The back of a robot's right palm has an opening through which the finger lines are threaded. It needs a removable cover that also guards the back of the hand. Five a year.

Measure from the forearm's end down the hand, from the hand's centreline toward the thumb, and from the palm's middle plane to the back. The palm's back lies at 8.5. The opening runs from 40 to 77 down and 1 to 19 toward the thumb. Two pilot holes for 2.9 x 9.5 thread-forming screws lie 87 down, 20 across, and 62 down, 30 across. The wrist block stands up to 12 at the back, from 2 to 23 down. The boss of its cross pin, 11 mm in diameter, lies 11 down, reaches 25 to either side and stands up to 13.8. On the little finger's side the palm folds by up to 12°, so nothing may be fixed there. Expect knocks against furniture and about 20 N from a person's hand.

It is a plate on two pillars, wanted five times a year, so I print it in PA12 with both pillars in one piece.

The plate is 4 mm thick and widens from 44 mm at the wrist to 77 at the knuckles. It starts 5 mm beyond the forearm, so the wrist can turn. Its inner face lies at 14.5 there, and slopes to 23 at the knuckles. It clears the wrist block by 2.5 mm, and the boss of the cross pin by 1.2.

Both screws are on the thumb's side, where the palm is rigid, and the rest overhangs the folding part. A push of 20 N on the far edge, 56 mm from the nearer screw, gives 1.1 N m. Two pillars of 9.6 mm, bored to 6.6 for the screw heads, carry that with about 8 MPa. The heads seat 2.5 mm above the palm, so a short screw still gets 7 mm of thread in it, and the driver goes straight in from the back.

CAD program (build123d, mm):

```python
"""Hand cover.

The origin is the middle of the forearm's end; down the hand is -z, and the back is +y.
It is drawn with the thumb on +x and mirrored at the end, so the finished cover has the thumb on -x.
"""

from build123d import *

def both(half):
    return (-half, half)


PALM_T = 17
PALM_PILOTS = [(20, -87), (30, -62)]
CUT, KEEP = Mode.SUBTRACT, Mode.INTERSECT
X = Vector(1, 0, 0)
Y = Vector(0, 1, 0)
Z = Vector(0, 0, 1)
WAYS = {"x": X, "y": Y, "z": Z}


def spot(axis, level, centre):
    """The point at that level along the axis; centre gives the two other coordinates in the order x, y, z."""
    values = list(centre)
    values.insert("xyz".index(axis), level)
    return Vector(*values)


def rod(d, start, end):
    start, end = Vector(start), Vector(end)
    return Solid.make_cylinder(d / 2, (end - start).length, Plane(start, z_dir=end - start))


def wedge(axis, corners, span):
    """An outline drawn across the axis, and extruded over span."""
    face = Face(Wire.make_polygon([spot(axis, span[0], c) for c in corners]))
    return Solid.extrude(face, WAYS[axis] * (span[1] - span[0]))


def prism(axis, corners, span, mode=Mode.ADD):
    add(wedge(axis, corners, span), mode=mode)


def rods(axis, d, span, *centres):
    return [rod(d, spot(axis, span[0], c), spot(axis, span[1], c)) for c in centres or [(0, 0)]]


def boss(axis, d, span, *centres):
    add(rods(axis, d, span, *centres))


def bore(axis, d, span, *centres):
    add(rods(axis, d, span, *centres), mode=CUT)


def sunk(axis, d, level, face, out, *centres):
    """Clearance holes for screws whose heads seat at level: through to face, and counterbored up to out."""
    bore(axis, d + 0.4, (level, face), *centres)
    bore(axis, 2 * d + 0.8, (level, out), *centres)


HAND_COVER = [(-20, 14.5, -5), (24, 14.5, -5), (41, 23, -101), (-36, 23, -95)]

with BuildPart() as cover:
    prism("y", [(x, z) for x, _, z in HAND_COVER], (0, 40))
    (_, y0, z0), (_, y1, z1) = HAND_COVER[1:3]
    prism("x", [(y0, z0), (y0 + 4, z0), (y1 + 4, z1), (y1, z1)], both(50), KEEP)
    for x, z in PALM_PILOTS:
        boss("y", 9.6, (PALM_T / 2, y0 + 2 + (y1 - y0) * (z - z0) / (z1 - z0)), (x, z))
    sunk("y", 2.9, PALM_T / 2 + 2.5, 0, 40, *PALM_PILOTS)
    mirror(about=Plane.YZ, mode=Mode.REPLACE)  # only the right hand has one

result = cover.part
```
